- Sits behind the faceplate of a door latch, joins it to the latch barrel, and guides and stops the bolt.
- Depths in mm from the faceplate's outside.
- Faceplate: DC01 steel, 25.4 x 57, corners 6.35, ending at 0.91. Two dimpled holes 41.3 apart, for 4 mm wood screws, have eyelets 6.4 across to be rolled over behind this plate at 3.7.
- Barrel: 21.5 outside, starting at 2.58. Four ears, 6 wide and 0.76 thick, stand 30° either side of vertical; they pass through and fold flat to radius 13 under the faceplate.
- Bolt: 18.4 tall, with flats 5 and 8 from its axis. Its shoulder, 19.5 across, stops at 2.58. In the barrel the bolt has 0.25 clearance.
- A forced door presses the bolt towards its 8 mm flat with 4,300 N, shared with the faceplate. Bending is allowed.
- Door's edge bore: 25.4.
- 200,000 a year.

The forced-door load sets the material: S355 steel, 0.91 mm thick. On the bolt's flat, about 8.5 mm long, 4,300 N over both plates is about 275 MPa. That leaves little against 355 MPa, and next to nothing against the faceplate's DC01, which yields at 280 MPa at most. Bending is worse. Beside the flat this plate is only 4.55 mm wide, over a span of about 15 mm between the notches. As a beam with fixed ends it gives way at 2 x 355 x (0.91 x 4.55² / 4) / (15 / 4 - 8.5 / 8), about 1,240 N, against 2,150 N for an even share. So the plates will bend, which is allowed. Whether they then still hold the bolt is open, and the sharing between plates is uncertain, so this needs a test.

The opening clears the bolt by 0.15 mm, less than the barrel's 0.25 mm, so the plates take the side load first. Four notches let the ears through.

The folded ears need room, so the middle is pressed back by 0.76 mm. The faceplate then lies flat, and the recess's back becomes the bolt's stop at 2.58 mm. The price is a raised back, 28 mm tall, for which the door's bore must be eased.

Two dimples nest behind the faceplate's and give its eyelets an edge to roll over. The plate is 54 mm tall, just inside the faceplate. It is blanked, formed, pierced and zinc plated.

The model, in OpenSCAD:

```openscad
// Backing plate.

$fn = 96;

BARREL_T = 0.76;
PLATE_T = 0.91;
END_PLAY = 0.1;
PLAY = 0.3;
FACE_W = 25.4;
FACE_CORNER = 6.35;
HOLE_PITCH = 41.3;
BACKING_H = 54;
SINK_D = 8.3;
EYELET_D = 4.6;
EYELET_Z = 3.7;
BARREL_BORE = 20;
SHOULDER_Z = 2 * PLATE_T + BARREL_T;
BARREL_EAR_W = 6;
BARREL_EAR_R = 13;
BARREL_EAR_ANGLE = 30;
BOLT_D = 18.4;
BOLT_FLAT = 5;
BOLT_HEEL = 8;
BOLT_PLAY = 0.15;  // less than the guide has in the barrel, so that the plates take the side load of door and strike
BEND_R = 2;

eps = 0.01;

function on_arc(centre, radius, angle) = centre + radius * [cos(angle), sin(angle)];

function arc(centre, radius, from, to, steps = 12) =
    [for (i = [0:steps]) on_arc(centre, radius, from + (to - from) * i / steps)];

module dimple() {
    setback = BEND_R * tan(22.5);
    // centres of the two bends
    upper = [EYELET_D / 2 + BEND_R, (SINK_D - EYELET_D) / 2 + setback];
    lower = [SINK_D / 2 + setback, BEND_R];
    front = BEND_R - PLATE_T;
    back = BEND_R - 2 * PLATE_T;
    rim = SINK_D / 2 + 1.5;
    rotate_extrude()
        polygon(concat(
            [[EYELET_D / 2 + PLATE_T, EYELET_Z]],
            arc(upper, front, 180, 225),
            arc(lower, front, 225, 270),
            [[rim, PLATE_T], [rim, 2 * PLATE_T]],
            arc(lower, back, 270, 225),
            arc(upper, back, 225, 180),
            [[EYELET_D / 2 + 2 * PLATE_T, EYELET_Z]]
        ));
}

// Nests behind the faceplate. Both are dimpled for 4 mm wood screws.
module eyelet_plate(height) {
    translate([0, 0, PLATE_T])
        linear_extrude(PLATE_T)
            difference() {
                offset(r = FACE_CORNER)
                    square([FACE_W - 2 * FACE_CORNER, height - 2 * FACE_CORNER], center = true);
                for (side = [-1, 1])
                    translate([0, side * HOLE_PITCH / 2])
                        circle(d = SINK_D + 2);
            }
    for (side = [-1, 1])
        translate([0, side * HOLE_PITCH / 2, 0])
            dimple();
}

// Cross-section of the bolt.
module bolt(play = 0) {
    width = BOLT_HEEL + BOLT_FLAT + 2 * play;
    corner = 1 + play;
    offset(r = corner)
        offset(delta = -corner)
            intersection() {
                circle(d = BOLT_D + 2 * play);
                translate([(BOLT_FLAT - BOLT_HEEL) / 2, 0])
                    square([width, 2 * BOLT_D], center = true);
            }
}

// Four ears, which pass through the backing plate and are folded over it.
module barrel_ears(play = 0) {
    for (angle = [-BARREL_EAR_ANGLE, BARREL_EAR_ANGLE])
        rotate(angle)
            square([BARREL_EAR_W + play, 2 * BARREL_EAR_R], center = true);
}

// Guides the bolt and stops its shoulder; notched for the ears.
module backing_opening() {
    linear_extrude(SHOULDER_Z + eps) {
        intersection() {
            barrel_ears(PLAY);
            circle(r = BARREL_BORE / 2 + BARREL_T + END_PLAY);
        }
        bolt(BOLT_PLAY);
    }
}

// Recess for the barrel's ears.
module ear_recess(z, grow) {
    angle = BARREL_EAR_ANGLE;
    ears_x = BARREL_EAR_W * cos(angle) + 2 * BARREL_EAR_R * sin(angle);
    ears_y = BARREL_EAR_W * sin(angle) + 2 * BARREL_EAR_R * cos(angle);
    rim = BARREL_T + END_PLAY / 2 + grow;
    corner = rim + 2;
    // The 45 degree walls start eps below z.
    hull()
        for (x = [-1, 1], y = [-1, 1])
            translate([x * (ears_x / 2 + rim - corner), y * (ears_y / 2 + rim - corner), z - eps])
                cylinder(h = BARREL_T + eps, r1 = corner + eps, r2 = corner - BARREL_T);
}

difference() {
    union() {
        eyelet_plate(BACKING_H);
        ear_recess(2 * PLATE_T, PLATE_T * tan(22.5));
    }
    ear_recess(PLATE_T, 0);
    backing_opening();
}
```
